Between a solenoid's oil-filled room at 270 bar and a valve spool's end at low pressure, a hardened 2 mm pin passes on the solenoid's push; this bush guides the pin and seals round it. It sits in a 9 mm H6 bore in an iron body, 11.5 mm deep from a flat shoulder on the high-pressure side. Measured from that shoulder, the pin's driven end moves between 3.8 and 1.8 mm out, and a 2.5 mm oil hole opens 7.9 mm off the axis and must stay free. The pin travels 2 mm and must not stick, and leakage past it disturbs the pressure setting; 1,500 bushes are made a year.

The pin is hard, so the bush is bronze, turned from bar in one piece.

Leakage falls with a longer and tighter gap. The bush is 10 mm long below the shoulder, nearly the whole seat, and its flange adds 1.5 mm. The bore is 2.015 mm, for 15 µm of play on the pin before the bush is pressed in. The press fit is at most 20 µm tight and closes the bore by up to about 4 µm, so at least 11 µm is left: the pin still slides, and less oil leaks past it.

The outside is held to 9.01 to 9.02 mm, a light press fit in the H6 bore. Pressure pushes the bush inward with 64 mm² x 27 MPa = 1.7 kN, and the press fit need not carry that: a flange of 12 mm bears on the shoulder.

The flange's size follows from its surroundings. At 1.5 mm thick it stays 0.3 mm below the pin's lowest position, so the solenoid never lands on it. At 6 mm radius it leaves the oil hole open. A taper at the far end starts the bush in its bore.

CAD program (FreeCAD, mm):

```python
"""Pin bush."""

import FreeCAD as App
import Part
from FreeCAD import Vector

CONTROL_PIN = (2, 19.8)
PIN_PLAY = 0.015
BUSH_D = 9.02
BUSH_L = 10
BUSH_FLANGE = (12, 1.5)

lead_in = Part.makeCone(BUSH_D / 2 - 0.3, BUSH_D / 2, 1, Vector(0, 0, -BUSH_L))
body = Part.makeCylinder(BUSH_D / 2, BUSH_L - 1, Vector(0, 0, 1 - BUSH_L))
flange = Part.makeCylinder(BUSH_FLANGE[0] / 2, BUSH_FLANGE[1])
bore = Part.makeCylinder((CONTROL_PIN[0] + PIN_PLAY) / 2, BUSH_L + BUSH_FLANGE[1] + 2, Vector(0, 0, -BUSH_L - 1))

bush = lead_in.multiFuse([body, flange]).removeSplitter().cut(bore)

result = bush
Part.show(result)
```
